The hinge pin between a boom and its dipper. Lengths are from the joint's middle.

- Fork: two 25 plates with 60 holes, outer faces at 145 on each side. As welded, the fork can be 3 too wide or too narrow.
- Bronze bushes turn on the pin, 70 long, centred 79 from the middle, each with a grease groove at its centre.
- An 8 thick keeper, bolted flat on one fork face, must stop the pin from turning and sliding. Its edge lies 22 from the pin's axis.
- Load: up to 215 kN, from the dipper's cylinder and the teeth.
- Swings 120°, in stone dust, greased by gun from both sides.
- Must come out on site. 40 a year.

Each bush loads the pin with 107 kN, 53.5 from the middle of its fork plate: 5.75 kN m. On 60 across, with a 9 grease bore, that is about 272 MPa, and more round the grease way's mouth. Mild steel would yield, so it is 42CrMo4, turned, hardened and ground to 59.94.

One end has a 72 head, 8 thick. The shank leaves 3.5 under it, room for a 3 mm shim pack. Made up from 0 to 6, the pack brings the keeper's slot into line on a fork that is wide or narrow. The slot is 8.6 wide and cut to 21.7 from the axis, so the keeper both locks rotation and holds the pin endways.

Grease enters by a nipple in each end and leaves 79 from the middle, right at the bush's groove, so each bush has its own supply. A tapered tail finds the far hole, and an undercut below the head lets the grinding wheel run out.

The part in build123d (millimetres):

```python
"""Nose pin."""

import math
from collections import namedtuple
from build123d import *

LEAD = 1  # lead-in chamfer
PIN_PLAY = 0.06
END_PLAY = 0.5
BOOM_HALF = 120
NOSE_T = 25
NOSE_OUT = BOOM_HALF + NOSE_T
SHIM_T = 1  # nominal: each is picked from 0.5 to 2 to suit the fork as welded
SIDE_GAP = SHIM_T + END_PLAY
PIVOT_BOSS_HALF = BOOM_HALF - SIDE_GAP
Size = namedtuple("Size", "pin seat bush shim")  # pin, bush seat, bush length, shim's outside
MAIN, SMALL = Size(60, 75, 70, 100), Size(50, 62, 44, 85)
DUST_SEAL_W = 4
DUST_SEAL_SINK = 0.5
BUSH_SINK = DUST_SEAL_W + DUST_SEAL_SINK
GROOVE_DEPTH = 1.5
GREASE_WAY_D = 5
CHANNEL_W = 6
PIN_HEAD_T, PIN_HEAD_RIM, PIN_TAIL, SLOT_R = 8, 6, 20, 0.5
HEAD_SHIM_T = 3  # spare grip: a pack under each head, made up from 0 to 6, so that the keeper finds its slot on a fork that is welded 3 too wide or too narrow
UNDERCUT_W, UNDERCUT_DEPTH, UNDERCUT_R, UNDERCUT_RAMP = 4, 0.4, 0.8, 1.5  # under the head, for the grinding wheel
KEEPER_T = 8
KEEPER_W = 30
KEEPER_BITE = 8
KEEPER_PLAY = 0.3
NIPPLE_D, NIPPLE_THREAD, NIPPLE_BORE = 10, 10, 9  # DIN 71412, M10 x 1


def outline(*corners):
    """A sketch from corners (x, y) or (x, y, radius)."""
    with BuildSketch() as sketch:
        with BuildLine():
            Polyline(*[c[:2] for c in corners], close=True)
        make_face()
        for x, y, *radius in corners:
            if any(radius):
                fillet(sketch.vertices().sort_by_distance((x, y, 0))[0], radius[0])
    return sketch.sketch


def turned(*profile):
    """Revolves corners (radius, z) about Z in the open builder."""
    revolve(Plane.XZ * outline(*profile), Axis.Z)


def rod_along(plane, diameter, start, end, mode=Mode.ADD):
    """A round from start to end along the plane's normal, in the open builder."""
    with BuildSketch(plane.offset(start)) as sketch:
        Circle(diameter / 2)
    extrude(sketch.sketch, end - start, dir=plane.z_dir, mode=mode)


def axis_plane(at, way):
    return Plane(origin=at, z_dir=way)


Pin = namedtuple("Pin", "size half outlets channel", defaults=[0])  # half: to the lug's outer face; outlets: where grease comes out; channel: how far it is led on, inward
MAIN_GROOVE, SMALL_GROOVE = (BUSH_SINK + size.bush / 2 for size in (MAIN, SMALL))  # from a boss's face to its bush's groove
NOSE_PIN = Pin(MAIN, NOSE_OUT, (PIVOT_BOSS_HALF - MAIN_GROOVE, MAIN_GROOVE - PIVOT_BOSS_HALF))


def pin_ends(pin):
    return pin.half + PIN_TAIL, -pin.half - HEAD_SHIM_T - END_PLAY - PIN_HEAD_T


def pin_profile(pin):
    r, (tail, head) = (pin.size.pin - PIN_PLAY) / 2, pin_ends(pin)
    rim, neck = pin.size.pin / 2 + PIN_HEAD_RIM, head + PIN_HEAD_T
    undercut = [(r, neck + UNDERCUT_W), (r - UNDERCUT_DEPTH, neck + UNDERCUT_W - UNDERCUT_RAMP), (r - UNDERCUT_DEPTH, neck, UNDERCUT_R)]
    return [(0, tail), (r - 2 * LEAD, tail), (r, tail - 4 * LEAD), *undercut, (rim, neck), (rim, head + LEAD), (rim - LEAD, head), (0, head)]


pin = NOSE_PIN

with BuildPart() as part:
    turned(*pin_profile(pin))
    with BuildSketch(Plane.XZ), Locations((pin.size.pin / 2 - KEEPER_BITE - KEEPER_PLAY, pin.half + KEEPER_T / 2)):
        RectangleRounded(KEEPER_W, KEEPER_T + 2 * KEEPER_PLAY, SLOT_R, align=(Align.MIN, Align.CENTER))
    extrude(amount=pin.size.pin, both=True, mode=Mode.SUBTRACT)
    for end, outlet in zip(pin_ends(pin), pin.outlets):
        inward = axis_plane((0, 0, end), (0, 0, outlet - end))
        rod_along(inward, NIPPLE_D, 0, NIPPLE_THREAD, Mode.SUBTRACT)
        rod_along(inward, NIPPLE_BORE, 0, abs(outlet - end) + GREASE_WAY_D, Mode.SUBTRACT)
        rod_along(axis_plane((0, 0, outlet), (1, 0, 0)), GREASE_WAY_D, 0, pin.size.pin, Mode.SUBTRACT)
        if pin.channel:
            with BuildSketch(Plane.YZ.offset(pin.size.pin / 2 - GROOVE_DEPTH)), Locations((0, outlet - math.copysign(pin.channel / 2, outlet))):
                SlotCenterToCenter(pin.channel, CHANNEL_W, rotation=90)
            extrude(amount=GROOVE_DEPTH, mode=Mode.SUBTRACT)

result = part.part
```
